To pull a frozen-in rack from a freezer, a gloved hand (fingers 100 mm wide together and 18 mm thick) needs a handle that takes 150 N at its middle and folds to within 6.7 mm of the rack's end wall. It turns in two loops that are closed over it at assembly: from the middle of the pivot axis they are centred at x = ±51 mm, 11 mm long and 4.6 mm wide inside, with the wall 3.4 mm behind the axis and a 1 mm strip on the wall from x = -70 to -59. The wall ends at x = -70 and 69, the handle must stay captive and fall back by its weight, carrying is done with it swung 135° from hanging, and 4,000 a year serve from -80 to 121 °C.

A plain wire U does it, made on a wire former with four bends in one plane. The loops take 4 mm wire with play to fall freely. At 150 N the bar sees 75 × 51 = 3,825 N·mm, or 610 MPa, and 675 MPa if the wire bears on the loops' outer edges. That calls for hard-drawn 301, with a proof stress of about 1,000 MPa.

The legs are 124 mm apart on centre, which leaves 120 mm for the fingers. The bar lies 29 mm from the pivot. At 135° that gives 3.4 + 20.5 - 2 = 22 mm behind it; a 20 mm drop would give only 15.5.

The ends turn inward and reach 10.5 mm into the loops. A leg can shift at most 3.5 mm before it meets its loop, so the other end stays in. Inside bend radii are 4 mm, one wire diameter, and the ends are chamfered 0.5 mm.

The model, in FreeCAD:

```python
"""Handle. Pivots on the x axis, bar toward -y."""

import FreeCAD as App
import Part
from FreeCAD import Vector

WIRE_D, WIRE_CHAMFER = 4, 0.5
WIRE_R = 1.5 * WIRE_D  # centre line; drawn wire takes no tighter bend
HANDLE_SPAN, HANDLE_DROP, PIVOT_L = 124, 29, 16

leg, tip = HANDLE_SPAN / 2, HANDLE_SPAN / 2 - PIVOT_L
points = [
    Vector(-tip, 0, 0),
    Vector(-leg, 0, 0),
    Vector(-leg, -HANDLE_DROP, 0),
    Vector(leg, -HANDLE_DROP, 0),
    Vector(leg, 0, 0),
    Vector(tip, 0, 0),
]

edges = []
start = points[0]
for before, corner, after in zip(points, points[1:], points[2:]):
    bend_start = corner + (before - corner).normalize() * WIRE_R
    bend_end = corner + (after - corner).normalize() * WIRE_R
    centre = bend_start + bend_end - corner  # all bends are square
    bend_mid = centre + (corner - centre).normalize() * WIRE_R
    edges.append(Part.LineSegment(start, bend_start).toShape())
    edges.append(Part.Arc(bend_start, bend_mid, bend_end).toShape())
    start = bend_end
edges.append(Part.LineSegment(start, points[-1]).toShape())
path = Part.Wire(edges)

profile = Part.Wire(Part.makeCircle(WIRE_D / 2, points[0], Vector(1, 0, 0)))
handle = path.makePipeShell([profile], True, False)
end_edges = [e for f in handle.Faces if isinstance(f.Surface, Part.Plane) for e in f.Edges]
handle = handle.makeChamfer(WIRE_CHAMFER, end_edges)

result = handle
Part.show(result)
```
